Please design the plate that joins a dispenser's overhanging arm to its linear guides. Datum: x from the arm's middle, y back from midway between the rails, z from the guide blocks' top faces.

Below are two blocks at y ±35, each with M4 threads 26 square and 5 deep, and a belt holder with M4 threads at x −18.5 and 2.5, y 1. The arm lies on top at z 10. Its M5 bolts come down at (25, 6), (25, 44) and (11, −35), and it has a hole for a 4 mm dowel at (25, 25).

Thin covers stand at x ±35, with M3 screws at y −46 and −34. A cable bracket sits against y 56, with M4 at x −24 and −2. A sensor needs M3 at (−20, −6).

The arm tips forward with 6 N m; the belt pulls up to 125 N. The front limit is y −55. Make 200 a year.

The plate must turn a 6 N m tipping moment into forces on two blocks 70 apart: 6 / 0.07 = 86 N each. Stiffness and true faces matter more than strength, so it is 6061 plate, milled from both sides to 70 × 110 × 10 mm.

The 10 mm thickness fills the height between blocks and arm. It has room for 10 mm of M5 thread, of which the arm's bolts use 7 to 8. The screws into the blocks and the belt holder go in from above, in counterbores 4.5 deep, so that the arm can lie flat over them. That leaves 5.5 mm of metal under their heads.

A press-fit hole 7 mm deep takes the dowel that places the arm; the arm's angle is squared before its three bolts are tightened. Covers and cable bracket screw into the plate's edges at mid-thickness, which saves separate brackets. Those edge threads are made in a jig after milling.

The model, in FreeCAD:

```python
"""X carriage."""

import FreeCAD as App
import Part
from FreeCAD import Vector

PITCH = {3: 0.5, 4: 0.7, 5: 0.8, 6: 1}
CLEAR = {3: 3.4, 4: 4.5, 5: 5.5, 6: 6.6}
COUNTERBORE = {3: 6, 4: 8, 5: 10}
LEAD_IN = 0.5
PRESS = 0.02
LEFT = Vector(-1, 0, 0)
RIGHT = Vector(1, 0, 0)
BACK = Vector(0, 1, 0)
UP = Vector(0, 0, 1)


def grid(xs, ys):
    return [(x, y) for x in xs for y in ys]


def row(count, pitch, middle=0):
    return [middle + (i - (count - 1) / 2) * pitch for i in range(count)]


def square(pitch, x=0, y=0):
    return grid(row(2, pitch, x), row(2, pitch, y))


SENSOR_HOLE = 16
RAIL15 = (15, 15, 60, 4.5, 7.5, 5.3, 28, 4.3, 34, 61.4, 26, 4, 5)
STAGE_Y = 77
RAIL_SPAN = 70
CARRIAGE_W, CARRIAGE_Y, CARRIAGE_T = 70, (-54, 56), 10
BLOCK_SCREWS = [p for y in row(2, RAIL_SPAN) for p in square(RAIL15[10], 0, y)]
X_JAW_X = -8
X_JAW_HOLES = 21
CHEEK_SCREWS = (-46, -34)
CHAIN_BRACKET_X = -13
CHAIN_BRACKET_HOLES = 22
Y_SENSOR_X = -20
Y_SENSOR_Y = -22
SPINE_X = (6, 16)
SPINE_MID = sum(SPINE_X) / 2
SPINE_BOLT_Y = 42
ROOT_W = 18
ROOT_Y = 102
ROOT_BOLTS = 38
DOWEL_D = 4
ROOT_X = SPINE_X[1] + ROOT_W / 2


def at_z(z, points):
    return [(x, y, z) for x, y in points]


def span(size, middle=0):
    return middle - size / 2, middle + size / 2


def block(xs, ys, zs):
    return Part.makeBox(xs[1] - xs[0], ys[1] - ys[0], zs[1] - zs[0], Vector(xs[0], ys[0], zs[0]))


def holes(part, points, way, d, depth=None):
    """Holes sunk against way; without a depth they go right through."""
    above = 0 if depth else 2 * CARRIAGE_T
    length = depth or 4 * CARRIAGE_T
    return part.cut([Part.makeCylinder(d / 2, length, Vector(*p) + way * above, way * -1) for p in points])


def tapped(part, points, way, m, depth=None):
    """Threaded holes; a blind one is drilled two pitches deeper than its thread."""
    part = holes(part, points, way, m, depth)
    if depth:
        part = holes(part, points, way, m - PITCH[m], depth + 2 * PITCH[m])
    return part


def bores(part, points, way, d, depth=None):
    """Seats with a lead-in."""
    part = holes(part, points, way, d, depth)
    r = d / 2 + LEAD_IN
    return part.cut([Part.makeCone(r, 0, r, Vector(*p), way * -1) for p in points])


def counterbored(part, points, way, m, sink):
    part = holes(part, points, way, CLEAR[m])
    return holes(part, points, way, COUNTERBORE[m], sink)


ROOT_HOLES = grid([ROOT_X], row(2, ROOT_BOLTS, ROOT_Y))
X_JAW_SCREWS = grid(row(2, X_JAW_HOLES, X_JAW_X), [1])

plate = block(span(CARRIAGE_W), CARRIAGE_Y, (0, CARRIAGE_T))
plate = counterbored(plate, at_z(CARRIAGE_T, BLOCK_SCREWS + X_JAW_SCREWS), UP, 4, 4.5)
plate = tapped(plate, [(x, y - STAGE_Y, 0) for x, y in ROOT_HOLES + [(SPINE_MID, SPINE_BOLT_Y)]], UP, 5)
plate = bores(plate, [(ROOT_X, ROOT_Y - STAGE_Y, CARRIAGE_T)], UP, DOWEL_D - PRESS, 7)
plate = tapped(plate, [(Y_SENSOR_X, Y_SENSOR_Y + SENSOR_HOLE, 0)], UP, 3)
for side, way in ((-1, LEFT), (1, RIGHT)):
    plate = tapped(plate, [(side * CARRIAGE_W / 2, y, CARRIAGE_T / 2) for y in CHEEK_SCREWS], way, 3, 8)
plate = tapped(
    plate,
    [(x, CARRIAGE_Y[1], CARRIAGE_T / 2) for x in row(2, CHAIN_BRACKET_HOLES, CHAIN_BRACKET_X)],
    BACK, 4, 8,
)

result = plate
Part.show(result)
```
